Each side of a robot's wrist fork has a belt tray under a stiff 8 mm cover, and one gasket shape must seal both sides against dust and splashes; 800 a year. From the wrist axis, x forward and y up, the cover's edge reaches x = −356, y = 98 and a 62 mm radius round the axis. M3 screws pass at (−347, 55), (−287, 89), (−189, 86), (−116, 75), (−44, 58), (−70, −25), (−156, 1), (−246, 10), (−312, 9), (45, 29) and (23, −48). Belts run through the gasket's plane: on one side round radii of 15 at (−240, 59) and 24 at the axis, on the other 17 at (−303, 62) and 30 at the axis. The fitted gap is 0.8 mm.

Soft sheet suits a flat joint with close screws: nitrile, which stands grease, 1 mm thick and so squeezed by a fifth in the 0.8 mm gap. Laser cutting needs no tool for this long curved outline.

The outer edge follows the cover. The opening is my own line, drawn between the belts and the screw holes. It passes inside all eleven holes, so the seal is unbroken round each screw, with at least 2.5 mm of rubber between hole and opening. The tightest place is under the longer belt, near (−156, 1), where the belt's lower run passes about 2 mm from the edge.

The opening clears both belts at once, and the holes are plain 3.4 mm. The same piece therefore fits either side, turned over for the second, and nobody can fit the wrong one.

CAD program (CadQuery, mm):

```python
"""Arch gasket, flat on z = 0, x forward and y up. The origin lies 1015 behind the wrist axis, which is at (1015, 0) here."""

import math
import cadquery as cq

FOREARM_LENGTH = 1015


def polar(r, angle, x=0, y=0):
    return x + r * math.cos(math.radians(angle)), y + r * math.sin(math.radians(angle))


def rounded(*corners):
    """The circles that round a counter-clockwise polygon of (x, y, radius)."""
    circles = []
    for k, (x, y, r) in enumerate(corners):
        a, b = [(cq.Vector(*corners[(k + step) % len(corners)][:2]) - cq.Vector(x, y)).normalized() for step in (-1, 1)]
        centre = cq.Vector(x, y) + (a + b) * (r / abs(a.cross(b).z))
        circles.append((centre.x, centre.y, math.copysign(r, b.cross(a).z)))
    return circles


def grown(circles, by):
    return [(x, y, r + by) for x, y, r in circles]


def arcs(circles):
    """An outline is drawn like a belt round circles (x, y, r), counter-clockwise; a negative r is hollow.
    Gives each circle's arc as (centre, r, angle at its start, sweep); straight lines join the arcs."""
    normals = []
    for (x0, y0, r0), (x1, y1, r1) in zip(circles, circles[1:] + circles[:1]):
        normals.append(math.degrees(math.atan2(y1 - y0, x1 - x0) + math.asin((r0 - r1) / math.hypot(x1 - x0, y1 - y0))) - 90)
    return [((x, y), r, normals[k - 1], (normals[k] - normals[k - 1]) % 360 - 360 * (r < 0)) for k, (x, y, r) in enumerate(circles)]


def outline(circles):
    bends = [[polar(r, start + sweep * t, *centre) for t in (0, 0.5, 1)] for centre, r, start, sweep in arcs(circles)]
    wire = cq.Workplane("XY").moveTo(*bends[0][0])
    for k, (start, middle, end) in enumerate(bends):
        if k:
            wire = wire.lineTo(*start)
        wire = wire.threePointArc(middle, end)
    return wire.close()


CLEARANCE = 3.4  # for M3 screws
GASKET = 1  # under every cover, as cut
ARCH = [(683, 26, 25), (767, -428, -431), (FOREARM_LENGTH, 0, 63), (994, 104, -40), (745, -720, 819), (686, 69, 28)]
ARCH_POINTS = [(668, 55), (728, 89), (826, 86), (899, 75), (971, 58), (945, -25), (859, 1), (769, 10), (703, 9)]
CAP_POINTS = [polar(53.5, 33, FOREARM_LENGTH), polar(53.5, -64, FOREARM_LENGTH)]
ARCH_OPENING = rounded((675, 32, 8), (703, 15, 10), (770, 15.5, 40), (858, 6, 40), (948, -20, 40), (995, -44, 30), (1036, -42, 20), (1060, -5, 20), (1053, 26, 20), (1018, 50, 30), (971, 52.5, 40),
                       (899, 69.5, 40), (826, 80.5, 40), (728, 83.5, 40), (675, 83.5, 16))  # in the gasket under each cover

holes = cq.Workplane("XY").pushPoints(ARCH_POINTS + CAP_POINTS).circle(CLEARANCE / 2).extrude(GASKET)

result = (
    outline(grown(ARCH, -1)).extrude(GASKET)
    .cut(outline(ARCH_OPENING).extrude(GASKET))
    .cut(holes)
)
```
